A controller measures a 5 A alternating current with a ring-shaped sensor on its circuit board, and this part is the single conductor through the ring. The board is 1.6 mm thick and has two plated holes of 1.6 mm, 16 mm apart, with the sensor midway between them. The sensor is 10.2 mm thick along that line, and its 5 mm bore has its axis 11 mm above the board. The conductor is soldered into both holes and may stand out up to 2 mm below. It carries 5 A without a break, because an opened loop would raise a dangerous voltage at the current transformer that feeds it. The sensor is already fixed when the conductor goes in. The air reaches about 55 °C. The year's need is 200.

A closed loop that must never open is best made from one piece of wire, with no joint but its two solder points. Tinned copper wire of 1.4 mm fits the 1.6 mm holes and has 1.54 mm² of section, so 5 A gives 3.2 A/mm².

The wire makes a square arch. Its legs stand 16 mm apart and its crown runs 9.7 mm above the board, 1.3 mm below the bore's axis and with 0.5 mm free under it. An evenly wound ring hardly notices where in its bore the wire lies. The bends have a 2.5 mm radius at the wire's centre. That leaves 11 mm of straight crown, so both bends lie outside the 10.2 mm sensor.

The ring is closed, so one bend is made first, the wire is threaded through, and the second bend follows. The sensor is already fixed, so both legs are bent to point up, and the arch is then turned down over its holes. The bore lets the crown rise to 12.8 mm above the board, and the legs reach 12.3 mm below the crown's centre, so the tips pass 0.5 mm above the board and drop in. With the crown in the middle of the bore and legs that end 3 mm below the board's upper face, they would reach 14 mm, and the tips would stay 1.2 mm too low to enter. The turn sweeps 13 mm of the board on one side of the holes, so tall parts there are set after the wire. The legs end 2.6 mm below the board's upper face, and 1 mm shows underneath for the solder.

The model, in FreeCAD:

```python
"""Current link. The sensor's one primary turn: 1.5 mm2 of wire that close the 5 A loop on the board"""

import math

import FreeCAD as App
import Part
from FreeCAD import Vector

JUMPER_Z = 9.7  # the crown lies low in the sensor's eye, so that it can rise until the tips clear the board
JUMPER_D = 1.4
JUMPER_SPAN = 16
JUMPER_R = 2.5
JUMPER_TAIL = 2.6

x = JUMPER_SPAN / 2
bend_x = x - JUMPER_R
bend_z = JUMPER_Z - JUMPER_R
d = JUMPER_R * math.sqrt(0.5)

start = Vector(-x, 0, -JUMPER_TAIL)
left_low = Vector(-x, 0, bend_z)
left_mid = Vector(-bend_x - d, 0, bend_z + d)
left_top = Vector(-bend_x, 0, JUMPER_Z)
right_top = Vector(bend_x, 0, JUMPER_Z)
right_mid = Vector(bend_x + d, 0, bend_z + d)
right_low = Vector(x, 0, bend_z)
end = Vector(x, 0, -JUMPER_TAIL)

path = Part.Wire([
    Part.LineSegment(start, left_low).toShape(),
    Part.Arc(left_low, left_mid, left_top).toShape(),
    Part.LineSegment(left_top, right_top).toShape(),
    Part.Arc(right_top, right_mid, right_low).toShape(),
    Part.LineSegment(right_low, end).toShape(),
])
profile = Part.Wire([Part.makeCircle(JUMPER_D / 2, start, Vector(0, 0, 1))])
link = path.makePipeShell([profile], True, False)

result = link
Part.show(result)
```
